- Two of these in each jack, 1,000,000 a year, join the metal shell of an RJ45 plug to the jack's cast shell. Each presses on one side of the plug with about 1 N, for 750 matings.
- Datum: the spring's rear end on the groove's floor; x forward, toward the port's mouth; z from the floor toward the plug; mm.
- Groove: 3.34 wide at the rear, narrowing evenly to 2.97 at the front, 11.2 long, with a closed front end.
- Plug: slides in from the front and stops at x 4.3. Its side then lies 0.4 to 0.45 above the floor at x 8.
- The spring is pushed in from behind and must stay there until another piece closes the groove.
- Indoors, -10 to +60 °C.

Only 0.4 to 0.45 mm is left beside the plug, so the spring is thin strip: 301 stainless spring steel, 0.1 thick and 2.9 wide, stamped in a progressive die.

From a flat rear end it rises at 5.5° to a bow about 0.7 high near x 8, so the plug presses it down by 0.25 to 0.3. In front of the bow it falls back to the floor at 13.5°. That slope leads the plug in, and the front end lies low in the groove where the plug cannot catch it. The force, estimated at 1.2 N, is to be measured.

A slot 1 wide splits the bow into two legs, each with its own touch on the plug.

Near the rear end a barb on each edge makes the strip 3.42 wide. It bites about 0.04 into each side of the groove and holds the spring during assembly. The bends have an inside radius of 1, ten thicknesses.

The part in CadQuery (millimetres):

```python
"""Shield spring. It lies on z = 0, with its barbs near x = 0 and its slotted bow, which wipes the plug's shell, toward +x."""

import math

import cadquery as cq

STRIP_T = 0.1
STRIP_W = 2.9
STRIP_SLOT = 1
STRIP_SLOT_Y = (2.5, 6.5)
STRIP_END = 12.2
STRIP_BARB = 0.26
STRIP_STEPS = [(1.7, 5.5, 1), (6.1, -19, 1), (2.45, 0, 0)]


def bent_line(start, heading, steps, thickness):
    """The centre line of a strip: each step is a straight, then a bend to the left (+) or right (-)."""
    line = cq.Workplane("XZ").moveTo(*start)
    for length, angle, radius in steps:
        line = line.polarLine(length, heading)
        if angle:
            chord = 2 * (radius + thickness / 2) * math.sin(math.radians(abs(angle) / 2))
            direction = math.radians(heading + angle / 2)
            line = line.tangentArcPoint((chord * math.cos(direction), chord * math.sin(direction)))
            heading += angle
    return line.wire()


def strip_edge(end):
    """One edge of a shield spring, with the barb that bites the side of the groove and holds the spring until another piece closes the groove."""
    edge = STRIP_W / 2
    return [(0, edge), (0.3, edge), (0.3, edge + STRIP_BARB), (0.6, edge + STRIP_BARB), (1.3, edge), (end, edge)]


edge = strip_edge(STRIP_END)
blank = (
    cq.Workplane("XY")
    .polyline(edge + [(x, -y) for x, y in reversed(edge)])
    .close()
    .moveTo(STRIP_END - sum(STRIP_SLOT_Y) / 2, 0)
    .slot2D(STRIP_SLOT_Y[1] - STRIP_SLOT_Y[0], STRIP_SLOT)
    .extrude(1, both=True)
)
spring = (
    cq.Workplane("YZ")
    .center(0, STRIP_T / 2)
    .rect(2 * STRIP_W, STRIP_T)
    .sweep(bent_line((0, STRIP_T / 2), 0, STRIP_STEPS, STRIP_T))
    .intersect(blank)
)

result = spring
```
